This is the back half of a toy astronaut's helmet. It closes the head and, with the front half, hangs it on the body. Datum: head centre in the seam plane; x right, y up, z rearward.

- Outside, matching the front half: oval, 98.8 mm wide, 45.2 mm radius, cut flat at x = ±48.6 and y = -38; 42.5 mm deep; crown raised 0.8 mm.
- Front half: posts 4.7 mm across reach 4.5 mm past the seam at (±28.1, 28) and (±32.5, -20.4), for 2.3 × 8 screws with 4.4 mm heads. Its edge is rebated 1.3 mm deep, from 0.8 mm inside the skin.
- Body: a wall from y = -40.5 to -38.1 with an oval hole, 24.2 by 18.2 mm. The head mustn't turn. Two thin leads pass.
- Ear collars at y = -3.7: 26.6 mm across, 13 mm hexagon, groove 2.8 mm wide, 18 mm flange inside. The right one has a 6.4 mm antenna root, half sunk, 4 to 15 mm above.

Pull: 90 N upward. 100,000 a year.

The shape opens toward the seam, so it moulds in ABS with one straight draw, 1.7 mm walls and 0.7 degrees of draft inside.

The ears are caught in the head's seam, and the neck in the body's. Each ear has half of a 13.2 mm hexagon in a 2.6 mm wall, which fits the collar's groove and keeps it from turning. The neck is half an oval of 24 by 18 mm, with a flange of 29 by 23 mm under the body's wall, so closing the body locks it on. It is hollow for the leads.

The flange is 1.5 mm thick at the seam, and its draft thins it to 1.28 mm at the back of the neck. Spread round the 66 mm neck, 90 N gives 1.4 N/mm; at the full 2.5 mm overhang that is about 9 MPa at the seam and 12 MPa at the back. A slanting pull loads one side far more, so this needs a test.

The screw heads sit in wells, 6 mm behind the seam on 1.5 mm floors, which leaves 6.5 mm of thread in the posts. A tongue 0.75 mm thick and 1.2 mm high enters the front half's rebate and aligns the skins.

The part in CadQuery (millimetres):

```python
"""Rear head."""

import math
import cadquery as cq

WALL = 1.7  # shells
THIN = 1.4  # inner walls and ribs
DRAFT = 0.7  # degrees
PLAY = 0.2  # between mouldings that move
FIT = 0.1  # between mouldings that nest
BOND = 0.05  # gap of a cemented joint
BEYOND = 50  # deeper than any shell: where a trimming body or a cut through may end
TONGUE_W, TONGUE_H = 0.75, 1.2  # the lip round a seam
CLEAR_D, BOSS_D = 2.6, 4.7
WELL_D, WELL_SEAT, WELL_FLOOR = 4.7, 6, 1.5  # a shell screw's well, and how far behind the seam its head sits
HEAD_Z = 154
HEAD_HALF_WIDTH, HEAD_RADIUS, HEAD_FULLNESS = 49.4, 45.2, 2.2
HEAD_DEPTH = 85
CHIN, CHIN_WALL = -38, 2.3  # underside of the helmet
CROWN_W, CROWN_L, CROWN_H = 31.6, 39, 0.8
HEAD_SCREWS = [(s * x, y) for x, y in ((28.1, 28), (32.5, -20.4)) for s in (1, -1)]
NECK, NECK_FLANGE = (24, 18), (29, 23)  # oval, so that the head can't turn
EAR_Y, EAR_X, EAR_WALL = -3.7, 48.6, 2.6  # ear axis; the pad that the collar sits on
EAR_FLARE = (5, 3)  # how far that pad spreads toward the helmet, and the radius of its sweep
COLLAR_D = 26.6
EAR_NECK = 13
ANTENNA_TIP, ANTENNA_D = 38, (6.4, 3.6)  # above the ear axis; across at the collar and at the tip
ANTENNA_ROOT = (4, 15)  # its straight part, from the ear axis, which is let into the head's seam
TORSO_CEILING = 113.5


def lean(height, angle=DRAFT):
    return abs(height) * math.tan(math.radians(angle))


def block(x0, x1, y0, y1):
    """A drafted block that runs through the seam, where it has the given size."""
    grown = 2 * lean(BEYOND)
    return (
        cq.Workplane("XY", origin=((x0 + x1) / 2, (y0 + y1) / 2, -BEYOND))
        .rect(x1 - x0 + grown, y1 - y0 + grown)
        .extrude(2 * BEYOND, taper=DRAFT)
    )


def upright_oval(width, depth, y0, y1):
    """An oval column from y0 up to y1."""
    return cq.Workplane("ZX", origin=(0, y0, 0)).ellipse(depth / 2, width / 2).extrude(y1 - y0)


def post(d, tip, root, places):
    """A round post, d across at its tip and drafted toward its root."""
    way = math.copysign(1, root - tip)
    cone = cq.Solid.makeCone(
        d / 2, d / 2 + lean(root - tip), abs(root - tip), cq.Vector(0, 0, tip), cq.Vector(0, 0, way)
    )
    return cq.Workplane("XY").pushPoints(places).eachpoint(lambda loc: cone.moved(loc))


def polar(radius, degrees):
    return radius * math.cos(math.radians(degrees)), radius * math.sin(math.radians(degrees))


def full_oval(a, b, fullness, degrees):
    """A point of a superellipse with half axes a and b."""
    c, s = polar(1, degrees)
    reach = (abs(c) ** fullness + abs(s) ** fullness) ** (-1 / fullness)
    return a * c * reach, b * s * reach


def helmet_arch(inset):
    """The upper half of the helmet's outline, closed along the x axis."""
    a, b = HEAD_HALF_WIDTH - inset, HEAD_RADIUS - inset
    return (
        cq.Workplane("XY")
        .spline([full_oval(a, b, HEAD_FULLNESS, k) for k in range(0, 181, 15)], tangents=[(0, 1), (0, -1)])
        .close()
    )


def helmet(inset=0.0):
    """The whole helmet, with its seam at z = 0."""
    body = helmet_arch(inset).revolve(360, (0, 0, 0), (1, 0, 0)).rotate((0, 0, 0), (1, 0, 0), -90)
    flatten = (HEAD_DEPTH / 2 - inset) / (HEAD_RADIUS - inset)
    scaling = cq.Matrix([[1, 0, 0, 0], [0, 1, 0, 0], [0, 0, flatten, 0]])
    return cq.Workplane(obj=body.val().transformGeometry(scaling))


def seam_plate(inset):
    """The helmet's section at the seam, as thick as the tongue is high."""
    return helmet_arch(inset).extrude(-TONGUE_H).mirror("XZ", union=True)


flange_top = TORSO_CEILING - FIT - HEAD_Z
crown = upright_oval(CROWN_W, CROWN_L, 30, BEYOND).intersect(helmet(-CROWN_H))
flange = upright_oval(*NECK_FLANGE, flange_top - 3, flange_top + 1).intersect(
    block(-20, 20, flange_top - 1.5, flange_top)
)
neck = upright_oval(*NECK, flange_top - 0.7, CHIN + 1)

# the room inside, less the tubes round the screw wells
room = (
    block(EAR_WALL - EAR_X, EAR_X - EAR_WALL, CHIN + CHIN_WALL, BEYOND)
    .intersect(helmet(WALL))
    .cut(post(WELL_D + 2 * THIN, WELL_SEAT - WELL_FLOOR - TONGUE_H, BEYOND, HEAD_SCREWS))
)

# the pads that the ears' collars sit on
rim, (spread, sweep) = (COLLAR_D - PLAY) / 2, EAR_FLARE
turn = math.atan2(spread, spread + 2 - 0.6)
setback = sweep * math.tan(turn / 2)
ear_pad = (
    cq.Workplane("XY", origin=(EAR_X, EAR_Y, 0))
    .moveTo(1, 0)
    .lineTo(1, rim)
    .lineTo(-0.6 + setback, rim)
    .tangentArcPoint((-0.6 - setback * math.cos(turn), rim + setback * math.sin(turn)), relative=False)
    .lineTo(-spread - 2, rim + spread)
    .lineTo(-spread - 2, 0)
    .close()
    .revolve(360, (0, 0, 0), (1, 0, 0))
)

# the openings in the head's seam: for the ears, the antenna's root, and the wires in the neck
ear_corner = (EAR_NECK + PLAY) / 2 / math.cos(math.radians(30))
ear_way = (
    cq.Workplane("YZ", origin=(EAR_X - EAR_WALL - 2, EAR_Y, 0))
    .polyline([polar(ear_corner, k) for k in range(0, 360, 60)])
    .close()
    .extrude(EAR_WALL + 4)
)
(r0, r1), (root, knee) = (d / 2 + FIT for d in ANTENNA_D), ANTENNA_ROOT
antenna_way = (
    cq.Workplane("XY", origin=(EAR_X + FIT, EAR_Y, 0))
    .polyline([(0, root), (r0, root), (r0, knee), (r1 - FIT, ANTENNA_TIP), (0, ANTENNA_TIP)])
    .close()
    .revolve(360, (0, 0, 0), (0, 1, 0))
)
neck_way = upright_oval(NECK[0] - 2 * WALL, NECK[1] - 2 * WALL, CHIN - 8, CHIN + 4)

shell = (
    helmet()
    .union(crown)
    .union(ear_pad)
    .union(ear_pad.mirror("YZ"))
    .intersect(block(-EAR_X, EAR_X, CHIN, BEYOND))
    .union(neck)
    .union(flange)
    .cut(room)
    .cut(ear_way)
    .cut(ear_way.mirror("YZ"))
    .cut(antenna_way)
    .cut(neck_way)
)

# the rear half, down to the seam
shell = shell.intersect(cq.Workplane("XY").rect(4 * BEYOND, 4 * BEYOND).extrude(BEYOND))

# a tongue on the rear shell
outer = WALL - BOND - TONGUE_W
tongue_x, tongue_y = EAR_X - EAR_WALL - 2, CHIN + 4
tongue = (
    seam_plate(outer)
    .cut(seam_plate(WALL - BOND))
    .intersect(
        cq.Workplane("XY")
        .center(0, (tongue_y + BEYOND) / 2)
        .rect(2 * tongue_x, BEYOND - tongue_y)
        .extrude(-TONGUE_H)
    )
)
shell = shell.union(tongue)

# wells from behind, each with a socket for the other shell's post
shell = (
    shell.cut(post(WELL_D, WELL_SEAT, BEYOND, HEAD_SCREWS))
    .cut(post(BOSS_D + 2 * FIT, WELL_SEAT - WELL_FLOOR, -2, HEAD_SCREWS))
    .cut(cq.Workplane("XY").pushPoints(HEAD_SCREWS).circle(CLEAR_D / 2).extrude(WELL_SEAT + 1))
)

result = shell
```
